Before a tube is clamped for welding, a roller support holds it near each end. This arm carries the support out from the head. Datum: weld plane and spindle axis; x toward the tube's middle.

- Two upright ribs carry it from below, outer faces at y = ±50, ending at x = 120. The head's front face is at x = −90; leave a little air there, so that the unit can be taken off.
- The support's foot, 56 × 100 mm, is centred at x = 150 and held by four M6 screws from above, 36 × 70 mm apart. A 3 mm pad under it and bushes around the screws insulate it from the arm.
- An M8 jack screw hangs through at x = 157, y = 0. It carries welding voltage and must not touch the arm.
- Load: up to 88 N down at x = 175, the middle of the rollers.
- Two per machine, 80 a year.

The load acts 55 mm beyond the ribs: 88 N × 55 mm = 4.8 N·m. On a section of 100 × 10 mm that is under 3 MPa, so strength doesn't set the thickness. The M6 threads do: 10 mm of S235 holds the screws without nuts underneath, where the jack screw's head needs the space.

The plate is 269 × 100 mm, laser cut with 3 mm corners. It starts 1 mm in front of the head and ends at x = 180, 2 mm past the foot. Its width matches the ribs' outer faces, so the welds run along its edges.

The hole for the jack screw is 14 mm. That leaves 3 mm of air around the M8 shank, so no current gets into the frame there. The arm is symmetrical about its length and fits either head when turned round.

The model, in CadQuery:

```python
"""Support arm.

x and y count from the brief's datum, z from the plate's underside, 243 mm below the spindle axis.
"""

import cadquery as cq

FACE_X = -90
SUPPORT_X = 150
SUPPORT_ARM_END = 180
SUPPORT_ARM_W = 100
SUPPORT_FOOT_T = 10
SUPPORT_FOOT_PITCH = (36, 70)
SUPPORT_JACK_AT = (7, 0)
SUPPORT_JACK_WAY = 14

arm_start = FACE_X + 1
arm_length = SUPPORT_ARM_END - arm_start

result = (
    cq.Workplane("XY", origin=(arm_start + arm_length / 2, 0, 0))
    .rect(arm_length, SUPPORT_ARM_W)
    .extrude(SUPPORT_FOOT_T)
    .edges("|Z")
    .fillet(3)
    .cut(
        cq.Workplane("XY", origin=(SUPPORT_X, 0, 0))
        .rarray(*SUPPORT_FOOT_PITCH, 2, 2)
        .circle(6 / 2)
        .extrude(SUPPORT_FOOT_T)
    )
    .cut(
        cq.Workplane("XY", origin=(SUPPORT_X, 0, 0))
        .center(*SUPPORT_JACK_AT)
        .circle(SUPPORT_JACK_WAY / 2)
        .extrude(SUPPORT_FOOT_T)
    )
)
```
